The cutting table of a laser machine consists of loose gratings on welded frames. This is the cross-piece of such a frame.

- It stands between two parallel aluminium side members, 756 mm apart face to face, and is welded to both. They are hollow sections 20 mm wide and 40 mm high.
- The gratings lie on its top, which must be level with the side members' tops. Where two gratings meet, both rest on the same piece.
- Neighbouring pieces are up to 270.5 mm apart.
- Its share of the load is 75 N, evenly spread: material and grating. It should sag less than 0.2 mm, to keep the work in focus.
- Air is drawn down past it, so it should block little of the table's area. Hot smoke and cutting sparks reach it.
- Yearly need: 2,240.

Sag and blocked air pull the same way: a section that is narrow and tall. I take the side members' own tube, 20 x 40 x 2 mm in 6063-T6, standing on edge. Taken as free at its ends, it sags 5 x 75 x 756³ / (384 x 69,000 x 40,500) = 0.15 mm. Laid flat, the same tube would sag about 0.45 mm and cover twice the area.

Being as high as its neighbours, it comes level with them when the frame is welded upside down on a flat table. Between its rounded edges the 20 mm width leaves each of two meeting gratings about 5 mm of flat to rest on.

At more than two thousand a year the part should need one operation, a square saw cut at 756 mm. Its finish costs it a second, drilling. The frame is anodised black after welding; aluminium doesn't rust in the smoke.

The side members close the tube's ends. From a tube without holes, acid from the anodising bath that seeps in through a gap in the weld can't be rinsed out, and later bleeds out and eats the metal. So there are two 8 mm drain holes in the middle of the underside, one 12 mm from each end, where they hardly add to the sag. The frame hangs in the bath with these pieces upright, so that one hole drains and the other lets in air. The 8 mm of tube below the lower hole stay full, but they are only about a hundredth of its length, and each rinse thins what is left there. As the frame is welded upside down, the holes face up in the welding.

CAD program (FreeCAD, mm):

```python
"""Rung."""

import FreeCAD as App
import Part
from FreeCAD import Vector

BEARER = (20, 40)
BEARER_WALL = 2
BEARER_X = 388
DRAIN_D, DRAIN_INSET = 8, 12  # the side members close the tube's ends, and the anodising bath has to drain


def long(span):
    return span[1] - span[0]


def both(size, middle=0):
    return (middle - size / 2, middle + size / 2)


def rounded(xs, ys, zs, r):
    """A box over the three spans, with its edges along X rounded."""
    box = Part.makeBox(long(xs), long(ys), long(zs), Vector(xs[0], ys[0], zs[0]))
    edges = [e for e in box.Edges if e.BoundBox.XLength > long(xs) / 2]
    return box.makeFillet(r, edges)


def box_tube(w, h, wall, span):
    """Rectangular hollow section, with corners of twice the wall."""
    outer = rounded(span, both(w), both(h), 2 * wall)
    inner = rounded(span, both(w - 2 * wall), both(h - 2 * wall), wall)
    return outer.cut(inner)


rung = box_tube(*BEARER, BEARER_WALL, both(2 * BEARER_X - BEARER[0]))
for x in both(2 * BEARER_X - BEARER[0] - 2 * DRAIN_INSET):
    base = Vector(x, 0, -BEARER[1] / 2 - 2 * BEARER_WALL)
    rung = rung.cut(Part.makeCylinder(DRAIN_D / 2, 4 * BEARER_WALL, base))  # through the underside only

result = rung
Part.show(result)
```
